Please design the holder that grips two cable bundles where they leave a robot's hollow axle. The axle stands still and the frame round it turns, so the bundles must be held to the frame, close to the axis, and twist only below that point. Datum: the turning axis at the frame's top face, a flat about 140 mm across with two M6 threads at (±22, 58). A plastic collar of 31 mm radius round the axis stands 4 mm above that face and does not turn. The bundles are held by bought lined clamps on M6 studs, 7 mm long. One clamp is 21 mm across with its cable 21 mm from the stud's seat; the other is 18 mm across with 22 mm. Hold the cables 92 mm above the face, 11 mm either side of the middle and about 12 mm from it in y. Allow 100 N of pull. We build 400 robots a year.

One bend joins the two faces that are needed, so the bracket is laser-cut and bent from 6 mm S235 and zinc-plated.

The upright's face stands at y = 33. That is 2 mm outside the fixed collar in plan, and as the bend curves away above the collar, the gap between them is 4 mm. The clamps then hold the cables 11 and 12 mm from the axis in y.

The sheet is 6 mm thick so that the clamps' M6 studs screw straight into it with six turns of thread. The upright is 102 mm high, with its two threads at 92 mm. They are 22 mm apart, which leaves about 2.5 mm between the clamps.

A pull of 100 N at that height bends the 60 mm wide upright with 9.2 N m, or 9,200 / (60 × 6² / 6) = 26 MPa.

The 34 mm foot points away from the axis and has two 6.6 mm holes.

CAD program (CadQuery, mm):

```python
"""Cable bracket.

The origin is at the level of the foot's underside, in the plane of the upright's face, and the foot points to -y.
On the frame the bracket is turned half round z, with this origin at y = 33 from the turning axis.
"""

import cadquery as cq

CLEAR = {3: 3.4, 4: 4.5, 5: 5.5, 6: 6.6, 8: 9, 10: 11, 12: 13.5, 16: 18.5}

CABLE_BRACKET_SCREWS = [(-22, 58), (22, 58)]
BRACKET_Y, BRACKET_CLAMPS = 33, [(11, 92), (-11, 92)]
thick, width, foot, upright = 6, 60, 34, 102
foot_holes = [(x, BRACKET_Y - y) for x, y in CABLE_BRACKET_SCREWS]

t = thick
sheet = (
    cq.Workplane("YZ")
    .moveTo(-foot, 0)
    .lineTo(-2 * t, 0)
    .tangentArcPoint((0, 2 * t), relative=False)
    .lineTo(0, upright)
    .lineTo(-t, upright)
    .lineTo(-t, 2 * t)
    .tangentArcPoint((-2 * t, t), relative=False)
    .lineTo(-foot, t)
    .close()
    .extrude(width / 2, both=True)
)
screw_holes = cq.Workplane("XY").pushPoints(foot_holes).circle(CLEAR[6] / 2).extrude(t)
clamp_holes = cq.Workplane("XZ").pushPoints(BRACKET_CLAMPS).circle(6 / 2).extrude(t)

result = sheet.cut(screw_holes).cut(clamp_holes)
```
